A spring-driven fork throws a three-pole knife switch by striking a pin beside the switch's moulded rotor. This part ties the pin to the rotor. Datum: the rotor's axis.
- Rotor end: a 14 mm square, 2.8 mm long, on a 20 mm round shoulder. One diagonal of the square lies along the blades. A 4.2 mm screw with a 20 mm washer clamps the part.
- Pin: 6 mm shank, 27 mm from the axis, with a 12 mm flange on the outer face. The blades open by 50°; the pin must swing 25° to each side of the closed blades' line.
- Load: if the contacts weld, 160 N on the 125 mm handle plus 9 N m from the spring act at 53 mm, which gives 550 N. It acts across the arm, up to 12 mm outside its outer face.
- Dry room, greased mechanism.
- One per switch, 2,000 a year.

Because the fork pushes on the pin 12 mm outside the plate, twist stresses the arm more than bending does. That sets its thickness.

I laser-cut it flat from 3 mm S355. The twist is 550 N x 13.5 mm = 7.4 N m. Beside the pin's flange the arm is 21 mm wide, so the shear stress is 3 x 7,400 / (21 x 3²) = about 117 MPa. A 2 mm plate would reach about 250 MPa and yield, since S355 gives way in shear near 205 MPa. At 3 mm the plate also stands 0.2 mm proud of the rotor's square, so the washer clamps the arm.

The square hole is 14.1 mm wide and turned 25° from the blades' diagonal, which centres the pin's swing. The outline tapers from 29 mm at the axis to 19 mm at the pin and leaves almost 5 mm beside the nearest corner of the square. The pin's hole is 6.1 mm.

The part in OpenSCAD (millimetres):

```openscad
// Rotor arm.

$fn = 96;

LEVER_T = 3;
SHANK_D = 6;
THROW = 50;
SQUARE = 14;
ARM_R = 27;
CORNER_R = 8;

module outline(points, r) {
    offset(r = r) offset(delta = -r) polygon(points);
}

translate([-LEVER_T, 0, 0])
    rotate([90, 0, 90])
        linear_extrude(height = LEVER_T)
            difference() {
                outline([[-18, -17], [18, -17], [8, ARM_R + 8], [-8, ARM_R + 8]], CORNER_R);
                rotate(45 + THROW / 2) square(SQUARE + 0.1, center = true);
                translate([0, ARM_R]) circle(d = SHANK_D + 0.1);
            }
```
